- Holds 6 mL of sample in a centrifuge and carries two 0.25 mm membranes. Heights are from the filtrate tube's rim, z = 0, up positive.
- Membranes: facing ±X, heat-sealed on 0.8 mm borders; 2.2 cm² open or more in all.
- Support sleeve: welds on at z = 5, ring 14.1 to 16 mm across. Above z = 2.6 it is open, 14 mm across. Below, slot faces 2.71 mm from the axis at z = 0, closing 3° a side to z = −16; slot ends at radius 6.02 mm at z = 0, closing 0.5° downwards.
- Filtrate tube: 14 mm bore, free to z = −25.
- Cap, without air hole: right-hand two-start thread 18.8 × 2 mm, z = 38.5 to 46; ceiling stops at 46.8; lip 15.2 mm across, 3 mm below that.
- Rotor: 17.2 mm hole up to z = 36; swinging, or fixed at 25° to 45° with the scales (−Y) outward; 25 bar at the filter's foot.
- Must always keep 20 to 50 µL, reachable by a 0.6 mm tip.
- Levels visible.
- 1,000,000 a year.

Levels must show and 25 bar must be held, so this is clear polycarbonate, injection moulded. Side halves form neck and windows; a long core forms the inside. The scale marks are sunk 0.1 mm and inked after moulding. Closed ends would lock them in the side halves, so each mark's floor rises to the surface at both ends. They must stay sunk, as the blade has only 0.02 mm a side in the sleeve.

The blade follows the slot's 3° taper. Membrane seats lie 2.5 mm from the axis at z = 0, so a 0.25 mm membrane is pressed by 0.04 mm. A raised bead round each window melts into the border.

Two windows, 8.8 × 16.1 mm, open about 2.5 cm². They stop at z = −14.3, above a closed pocket 3.7 mm deep that keeps about 33 µL upright. Their lower flanks run 25° off the axis, level with the liquid in a 25° rotor, so the outward cheek keeps sample too. Bevelled sills guide the tip.

The bore is 15.0 mm where the lip seals, 0.2 mm tight, and flares above so that the lip can bend. As the cap has no hole, a 0.4 × 0.15 mm notch crosses the rim and a groove passes the lip opposite: air enters, while surface tension holds liquid.

CAD program (build123d, mm):

```python
"""Body."""

from math import radians, sin, tan
from build123d import *

LENGTH = 122
WALL = 1
DRAFT = 0.5
EDGE = 0.3
ROTOR_ANGLE = 25  # of the steepest fixed rotor, in which the scales face outward
TUBE_LENGTH = 74
CAP_HEIGHT = 12
CAP_TOP = 1.2
CAP_MOUTH_DEPTH = 2.5
THREAD_D = 18.8
THREAD_LENGTH = 7.5
LIP_HEIGHT = 3.6
LIP_TIGHT = 0.2
CEILING = CAP_HEIGHT - CAP_TOP
COLLAR_HEIGHT = 5
BODY_D = 16.9  # 15 mL conical tube, under the thread
CAP_AT = LENGTH - CAP_HEIGHT - TUBE_LENGTH
MOUTH = CAP_AT + CEILING
THREAD_FROM = CAP_AT + CAP_MOUTH_DEPTH
THREAD_TO = THREAD_FROM + THREAD_LENGTH
FLARE, FLARE_DEPTH = 0.35, 2.4  # the mouth clears the lip's root, so that the lip can bend
BREATHER_WIDTH, BREATHER_DEPTH = 0.4, 0.15  # so fine that it passes air and holds liquid back
FUNNEL_TOP, FUNNEL_SLOPE = 8.7, 46
FUNNEL_DROP = 1.4  # the floor's thickness along the axis
CHANNEL, WEDGE = 5, 3  # between the membranes at the tube's rim; degrees a side
BLADE_D = 12
CHANNEL_WIDTH = 9.3
WINDOW_WIDTH, WINDOW_TOP, WINDOW_ROUND = 8.8, 1.8, 1  # 1.25 cm2 each
SILL, SILL_ROUND, SILL_LAND, SILL_SLOPE = -14.3, 2.5, 0.15, 40  # the windows' lower edge; its bevel leads a pipette tip into the pocket
POCKET_WIDTH, POCKET_DEPTH, POCKET_ROUND, CHANNEL_ROUND = 6.8, 3.7, 1.2, 0.45  # dead stop of about 33 microlitres upright
BLADE_LENGTH, NOSE_ROUND = POCKET_DEPTH + WALL - SILL, 1.2  # the nose stands out below the sleeve
CHANNEL_TICKS = (-11.6, -8.6, -6, -1.3)  # 0.1, 0.2, 0.3 and 0.5 mL, true for this channel
RESERVOIR_TICKS = (7.9, 14.1, 20.2, 26.1, 32, 37.7)  # 1 to 6 mL, true for a wall of 1
TICK_WIDTH, TICK_DEPTH, LONG_TICK, SHORT_TICK, TICK_ANGLE = 0.3, 0.1, 3.6, 1.2, 24
MEMBRANE, BORDER = 0.25, 0.8  # porous, on a fleece; it laps the window all round
BEAD_WIDTH, BEAD_HEIGHT = 0.5, 0.1  # round each window; heat sealing melts it into the border's pores
RECESS, RECESS_PLAY = 0.15, 0.1  # in each face of the blade


def rise(run, angle=DRAFT):
    return run * tan(radians(angle))


def corner(sketch, r, z):
    return sketch.vertices().sort_by_distance((r, z))[0]


def reservoir_r(z):
    """Outside radius of the reservoir."""
    return BODY_D / 2 - rise(THREAD_FROM - z)


def frame_x(z):
    """From the axis to a window frame, on which a membrane lies."""
    return CHANNEL / 2 + rise(z, WEDGE)


def blade_r(z):
    """Radius of the blade's narrow edges."""
    return BLADE_D / 2 + rise(z)


FRAMES = [Rot(Z=turn) * Location((frame_x(0), 0, 0), (0, 90 + WEDGE, 90)) for turn in (0, 180)]


def wedge(bottom, top, grow):
    """Front outline of the blade, grown on each side."""
    right = [(frame_x(z) + grow, z) for z in (bottom, top)]
    return right + [(-x, z) for x, z in reversed(right)]


def window(grow=0, width=WINDOW_WIDTH, top=WINDOW_TOP):
    """Outline of a window. Its flanks lie level in the fixed rotor, so that the cheek beyond them keeps the dead stop."""
    half, radius = width / 2 + grow, SILL_ROUND + grow
    point = SILL + SILL_ROUND - radius / sin(radians(ROTOR_ANGLE))
    knee = point + rise(half, 90 - ROTOR_ANGLE)
    with BuildSketch() as outline:
        Polygon((0, point), (half, knee), (half, top + grow), (-half, top + grow), (-half, knee), align=None)
        fillet(outline.vertices().sort_by(Axis.Y)[1:], WINDOW_ROUND + grow)
        fillet(corner(outline, 0, point), radius)
    return outline.sketch


def sample_room():
    """Reservoir, funnel, throat and dead-stop pocket: what the body's long core forms."""
    floor, bore = SILL - POCKET_DEPTH, reservoir_r(FUNNEL_TOP) - WALL
    pocket, channel, brim = POCKET_WIDTH / 2, CHANNEL_WIDTH / 2, SILL - rise(WALL, SILL_SLOPE)
    ledge = brim + rise(channel - pocket, FUNNEL_SLOPE)
    with BuildPart() as room:
        with BuildSketch(Plane.YZ) as side:
            right = [(pocket - rise(brim - floor, WEDGE), floor), (pocket, brim), (channel, ledge), (channel + rise(FUNNEL_TOP - ledge), FUNNEL_TOP)]
            Polygon(*right, *[(-y, z) for y, z in reversed(right)], align=None)
            fillet(side.vertices().sort_by(Axis.Y)[:-2], POCKET_ROUND)
        extrude(amount=CHANNEL, both=True)
        with BuildSketch(Plane.XZ):
            Polygon(*wedge(floor, FUNNEL_TOP, -WALL), align=None)
        extrude(amount=BLADE_D, both=True, mode=Mode.INTERSECT)
        fillet(room.faces().sort_by(SortBy.AREA)[-2:].edges().sort_by(Axis.Z)[:-2], CHANNEL_ROUND)
        # Bevels on sills and flanks, within the channel's width
        with BuildSketch(Location((frame_x(SILL) - SILL_LAND - rise(SILL), 0, 0), (0, 90 + DRAFT, 90))):
            add(window(top=FUNNEL_TOP))
        mirror(extrude(amount=-WALL, taper=-SILL_SLOPE), about=Plane.YZ)
        extrude(side.sketch, amount=CHANNEL, both=True, mode=Mode.INTERSECT)
        with BuildSketch(Plane.XZ) as half:
            Polygon((0, FUNNEL_TOP - rise(bore, FUNNEL_SLOPE)), (bore, FUNNEL_TOP), (reservoir_r(MOUTH - FLARE_DEPTH) - WALL, MOUTH - FLARE_DEPTH),
                    (reservoir_r(MOUTH) - WALL + FLARE, MOUTH), (0, MOUTH), align=None)
            fillet(corner(half, bore, FUNNEL_TOP), WALL)
        revolve(axis=Axis.Z)
    return room.part


def breather():
    """Air crosses the rim, runs half round the flare and passes the cap's lip on the far side: in any rotor one end stays dry."""
    with BuildPart() as grooves:
        with BuildSketch(Plane.XZ):
            with Locations((0, MOUTH)):
                Rectangle(reservoir_r(MOUTH) + FLARE, BREATHER_DEPTH, align=(Align.MIN, Align.MAX))
                Rectangle(reservoir_r(MOUTH) - WALL + LIP_TIGHT / 2 + BREATHER_DEPTH, LIP_HEIGHT + WALL, align=Align.MAX)
        extrude(amount=BREATHER_WIDTH / 2, both=True)
    return grooves.part


def tick(radius, z, length, angle=0):
    """One scale mark on a round face, at an angle from the front. Its floor rises to the face at both ends, so that the side halves can leave."""
    # Two ramps from the middle cross the face at the mark's ends and run on outside it
    ridge = 2 * TICK_DEPTH - radius
    wing = -ridge - 2 * (radius ** 2 - length ** 2 / 4) ** 0.5
    with BuildPart() as mark:
        with BuildSketch(Plane.XY.offset(z).rotated((0, 0, angle))):
            Polygon((0, ridge), (-length, wing), (-length, -radius - WALL), (length, -radius - WALL), (length, wing), align=None)
            Circle(radius - TICK_DEPTH, mode=Mode.SUBTRACT)
        extrude(amount=TICK_WIDTH / 2, both=True)
    return mark.part


crest, flank = THREAD_D / 2, rise((THREAD_D - BODY_D) / 2, 30)
apex = FUNNEL_TOP - FUNNEL_DROP - rise(reservoir_r(FUNNEL_TOP) - WALL, FUNNEL_SLOPE)
with BuildPart() as body:
    # Blade: a drafted round with two wedge flats, which narrows round the pocket
    with BuildSketch(Plane.XZ):
        Polygon((0, -BLADE_LENGTH), ((POCKET_WIDTH + WALL) / 2, -BLADE_LENGTH), (blade_r(SILL), SILL),
                (blade_r(COLLAR_HEIGHT), COLLAR_HEIGHT), (0, COLLAR_HEIGHT), align=None)
    revolve(axis=Axis.Z)
    with BuildSketch(Plane.XZ):
        Polygon(*wedge(-BLADE_LENGTH, COLLAR_HEIGHT, RECESS), align=None)
    extrude(amount=BLADE_D, both=True, mode=Mode.INTERSECT)
    fillet(body.edges().group_by(Axis.Z)[0], NOSE_ROUND)
    # The flanks and top of each recess locate a membrane over its bead
    with BuildSketch(*FRAMES):
        add(window(BORDER + RECESS_PLAY, BLADE_D))
    extrude(amount=MEMBRANE, mode=Mode.SUBTRACT)
    with BuildSketch(*FRAMES):
        add(window((BORDER + BEAD_WIDTH) / 2))
        add(window((BORDER - BEAD_WIDTH) / 2), mode=Mode.SUBTRACT)
    extrude(amount=BEAD_HEIGHT)
    # Funnel, shoulder, reservoir and threaded neck
    with BuildSketch(Plane.XZ) as half:
        Polygon((0, apex), (rise(COLLAR_HEIGHT - apex, 90 - FUNNEL_SLOPE), COLLAR_HEIGHT), (reservoir_r(COLLAR_HEIGHT), COLLAR_HEIGHT),
                (reservoir_r(THREAD_FROM - flank), THREAD_FROM - flank), (crest, THREAD_FROM), (crest, THREAD_TO),
                (reservoir_r(MOUTH) + FLARE, MOUTH), (0, MOUTH), align=None)
        fillet(corner(half, BODY_D / 2, COLLAR_HEIGHT), EDGE)
    revolve(axis=Axis.Z)
    add(sample_room(), mode=Mode.SUBTRACT)
    for way in (1, -1):
        extrude(Plane.YZ * window(), amount=way * CHANNEL, taper=-DRAFT, mode=Mode.SUBTRACT)
    # Breather, and its slot through the thread
    add(breather(), mode=Mode.SUBTRACT)
    with Locations((reservoir_r(MOUTH) + FLARE, 0, MOUTH)):
        Box(WALL, BREATHER_WIDTH, CEILING, align=(Align.MIN, Align.CENTER, Align.MAX), mode=Mode.SUBTRACT)
    # Scales, sunk and inked; the mark for 1 mL is doubled
    add([tick(blade_r(z), z, LONG_TICK) for z in CHANNEL_TICKS], mode=Mode.SUBTRACT)
    add([tick(reservoir_r(z), z, SHORT_TICK, TICK_ANGLE) for z in RESERVOIR_TICKS], mode=Mode.SUBTRACT)
    add(tick(reservoir_r(RESERVOIR_TICKS[0]), RESERVOIR_TICKS[0], SHORT_TICK, -TICK_ANGLE), mode=Mode.SUBTRACT)

result = body.part
```
